A bar store stands on four corner posts. This is the main length of one. Datum: post axis and floor, in mm.

- It stands on a foot plate whose top is at 40. A head length, 180 square outside, continues it from 5,640.
- Near face: five braces cross the axis at 290, 2,170 and 4,050 (level), 1,992 (falling to the aisle at 28.4°) and 2,348 (rising at 28.4°). Each has three 13 mm holes: two at ±45 along and 25 below its centreline, one at 0 and 25 above.
- Aisle face, 5 behind the axis: a chain-return plate, M12 bolts at 95 and 199.
- Aisle face, 67 behind the axis: a limit switch, M5 screws at 188 and 210.
- Load: 270 kN downward, plus some bending from the racking that the post carries.
- The saw takes 6 m. Dry hall. Twelve a year.

The head length sets the outline: 180 mm square tube. With 12 mm walls it has about 7,780 mm² of S355, so 270 kN gives only 35 N/mm², which leaves the rest for bending from the racking.

From 40 to 5,640 mm the piece is 5,600 mm long, which the saw takes in one cut.

Nobody can hold a nut inside a closed tube this long, so every bolt goes into a thread in the wall. For M12 the 12 mm wall gives a full diameter of thread. There are fifteen such holes for the braces and two for the chain-return plate, plus two M5 for the switch. All of them lie in two faces, the near one and the aisle one, so a drilling jig needs only two settings.

The model, in CadQuery:

```python
"""Near left post."""

import math
import cadquery as cq

SIDES = (-1, 1)  # left, right
WIDTH = 3000
POST_W, POST_H, POST_WALL, POST_R = 180, 180, 12, 20
POST_X, POST_Y = (WIDTH - POST_W) / 2, POST_H / 2
SOLE_T = 20
FOOT_T = 20
FOOT_TOP = SOLE_T + FOOT_T
SPLICE_Z = 5640  # the saw takes 6 m, so a head length is butt welded on
BRACE_PITCH = 1880
BRACE_Z = [290 + k * BRACE_PITCH for k in range(4)]
BRACE_BOLTS = [(-45, -25), (45, -25), (0, 25)]  # along and across the brace, about the post's middle
DIAGONAL_ANGLE = 28.4
BRACES = [(z, 0) for z in BRACE_Z] + [(z + BRACE_PITCH / 2, way * DIAGONAL_ANGLE) for z, way in zip(BRACE_Z, (-1, 1, -1))]
LIFT_RANGE = (-3652, 2095)  # at its lower end the empty ledges pass under the lips of a shallow tray on the rollers
SHAFT_Y, SHAFT_Z = 95, 6480
LIFT_CHAIN_PITCH = 31.75  # ISO 606 20B-1
RETURN_Z = SHAFT_Z - 199 * LIFT_CHAIN_PITCH
TAKE_UP_SLOTS = (-52, 52)
TAKE_UP_BOLTS = [z - 15 for z in TAKE_UP_SLOTS]  # with a new chain; the plate sinks by a pitch before two links come out
END_PLATE_Z = (3905, 4190)
SWITCH_Y = 157
SWITCH_ROLLER = (52, 34)
SWITCH_BOLTS = (-11, 11)
SWITCH_Z = [z + end + side * (SWITCH_ROLLER[0] + 2) for z, end, side in zip(END_PLATE_Z, LIFT_RANGE, SIDES)]


def slope(angle):
    """The way that rises by angle across the end frame."""
    a = math.radians(angle)
    return cq.Vector(math.cos(a), 0, math.sin(a))


def post_bolts(points):
    """The points that fall on this length of the post."""
    return [(u, z) for u, z in points if FOOT_TOP < z < SPLICE_Z]


def drill(plane, origin, points, d):
    """Tapped holes through one wall, inward from the face at origin."""
    return cq.Workplane(plane, origin=origin).pushPoints(post_bolts(points)).circle(d / 2).extrude(-POST_WALL)


BRACE_BOLT_AT = [
    cq.Vector(POST_X, 0, z) + slope(a) * (-POST_X / slope(a).x + along) + slope(a + 90) * across
    for z, a in BRACES
    for along, across in BRACE_BOLTS
]

length = SPLICE_Z - FOOT_TOP
bore = (
    cq.Workplane("XY", origin=(0, 0, FOOT_TOP))
    .rect(POST_W - 2 * POST_WALL, POST_H - 2 * POST_WALL)
    .extrude(length)
    .edges("|Z")
    .fillet(POST_R - POST_WALL)
)
post = (
    cq.Workplane("XY", origin=(0, 0, FOOT_TOP))
    .rect(POST_W, POST_H)
    .extrude(length)
    .edges("|Z")
    .fillet(POST_R)
    .cut(bore)
)

front = (0, -POST_H / 2, 0)
aisle = (POST_W / 2, 0, 0)  # toward the aisle
take_up = [(SHAFT_Y - POST_Y, RETURN_Z + dz) for dz in TAKE_UP_BOLTS]
switches = [(SWITCH_Y - POST_Y, z + dz) for z in SWITCH_Z for dz in SWITCH_BOLTS]

result = (
    post
    .cut(drill("XZ", front, [(p.x, p.z) for p in BRACE_BOLT_AT], 12))
    .cut(drill("YZ", aisle, take_up, 12))
    .cut(drill("YZ", aisle, switches, 5))
)
```
